A toy robot's battery lies behind this door in its underside. Toy rules demand a tool to open it, and a screw that stays with the door.

Datum: centre of the rectangular opening, at the outer face; depths go inward, in mm.

- Opening: 50.5 × 13.7, with a battery resting at depth 1.5.
- One end: a round bay, 8.5 across and 3.4 deep, centred 29.5 from the datum and joined to the opening at its full width and depth. Beyond it a hole of 5.1 leads to an M2 threaded insert, from depth 5.6 to 9.6.
- Other end: a slot, 7.3 wide, ends 27.1 from the datum; past it the toy's floor is 2 thick, with free space above.
- Screw: M2 × 6, head 4 × 1.6, shank waisted to 1.5 over the first 3.5.
- The outside must be flush, with no screw head standing out.
- Indoor use; 20,000 a year.

One screw and one hook hold the door, so only one fastener needs to be captive. It is moulded in ABS: a plate of 50.2 × 13.4 × 1.5 mm, with 0.15 mm of gap all round.

At the slot a tongue 7 mm wide rises through the floor and hooks about 1.2 mm over it. Nothing lies under the tongue, so the mould needs no slide.

At the other end an ear fills the round bay. A well 5 across and 2 deep sinks the 1.6 mm head. Under it a 1 mm web has a hole of 1.7: the M2 thread is screwed through it once, and then the 1.5 waist turns freely while the thread can't fall back out. When the screw is undone, its 2.5 mm of thread needs somewhere to go, so the boss above the web is hollow, 2.6 mm deep. That boss reaches to the insert's face.

CAD program (build123d, mm):

```python
"""Door. The brief's datum lies at (-42.3, 3.5, 5) here; depths go along +Z, and the screw's end lies toward -Y."""

import math
from build123d import *

FLOOR, FLOOR_T = 5, 2  # underside of base and shell; the base's thickness
DECK = FLOOR + FLOOR_T
DRAFT = 1
PIN_DRAFT = 0.6
CLEAR = 2.4
LEAD_IN = 0.3
SMALL_LEAD_IN = 0.2
WELL_D = 5
DOOR_AT, DOOR_L, DOOR_W, DOOR_T, DOOR_GAP = (-42.3, 3.5), 50.2, 13.4, 1.5, 0.15
EAR_Y, EAR_D, EAR_TOP, EAR_WELL = -26, 8.2, 8.4, 2
DOOR_BOSS_D, DOOR_WEB, INSERT_Z = 4.6, 1, 10.6  # the undone thread draws back into the hollow boss
TAB_W, TAB_L, TONGUE_L, TONGUE_T = 7, 1.6, 1.6, 1.2  # the tongue hooks over the floor
DOOR_HOLE = 1.7


def post(at, d, tip, root, draft=PIN_DRAFT):
    """A boss or core pin along z: d across at its tip, and wider by the draft toward its root."""
    plane = Plane(origin=(at[0], at[1], tip), z_dir=(0, 0, math.copysign(1, root - tip)))
    length = abs(root - tip)
    return Solid.make_cone(d / 2, d / 2 + length * math.tan(math.radians(draft)), length, plane) if draft else Solid.make_cylinder(d / 2, length, plane)


def upright(at):
    return Plane(origin=(at[0], at[1], 0), x_dir=(1, 0, 0), z_dir=(0, -1, 0))


def bore(at, d, mouth, end, lead_in=LEAD_IN, draft=0):
    """A hole along z, with a lead-in at its mouth."""
    way, taper = math.copysign(1, end - mouth), abs(end - mouth) * math.tan(math.radians(draft))
    with BuildPart() as hole:
        with BuildSketch(upright(at)):
            Polygon((0, mouth), (d / 2 + lead_in, mouth), (d / 2, mouth + way * lead_in), (d / 2 - taper, end), (0, end), align=None)
        revolve(axis=Axis((at[0], at[1], 0), (0, 0, 1)))
    return hole.part


def door_outline(grow):
    with BuildSketch() as outline:
        with Locations(DOOR_AT):
            Rectangle(DOOR_W + 2 * grow, DOOR_L + 2 * grow)
        add(ear_outline(grow))
    return outline.sketch


def ear_outline(grow):
    inner = DOOR_AT[1] - DOOR_L / 2 + 0.3
    with BuildSketch() as outline:
        with Locations((DOOR_AT[0], EAR_Y)):
            Circle(EAR_D / 2 + grow)
            Rectangle(EAR_D + 2 * grow, inner - EAR_Y + min(grow, DOOR_GAP), align=(Align.CENTER, Align.MIN))
    return outline.sketch


edge, ear = DOOR_AT[1] + DOOR_L / 2, (DOOR_AT[0], EAR_Y)
hook, top = DECK + 0.1, DECK + 0.1 + TONGUE_T
with BuildPart() as door:
    extrude(Plane.XY.offset(FLOOR) * door_outline(0), amount=DOOR_T)
    extrude(Plane.XY.offset(FLOOR) * ear_outline(0), amount=EAR_TOP - FLOOR, taper=PIN_DRAFT)
    with BuildSketch(Plane.YZ.offset(DOOR_AT[0])):
        Polygon((edge - 0.6, FLOOR + 0.3), (edge + TAB_L - 0.3, FLOOR + 0.3), (edge + TAB_L - 0.2, hook), (edge + TAB_L + TONGUE_L, hook), (edge + TAB_L + TONGUE_L, top - 0.4), (edge + TAB_L + TONGUE_L - 0.8, top), (edge - 0.2, top), align=None)
    extrude(amount=TAB_W / 2, both=True)
    add(post(ear, DOOR_BOSS_D, INSERT_Z, EAR_TOP))
    add([post(ear, WELL_D, FLOOR + EAR_WELL, FLOOR, DRAFT), post(ear, CLEAR, FLOOR + EAR_WELL + DOOR_WEB, INSERT_Z)], mode=Mode.SUBTRACT)
    add(bore(ear, DOOR_HOLE, FLOOR + EAR_WELL, EAR_TOP, SMALL_LEAD_IN), mode=Mode.SUBTRACT)

result = door.part
```
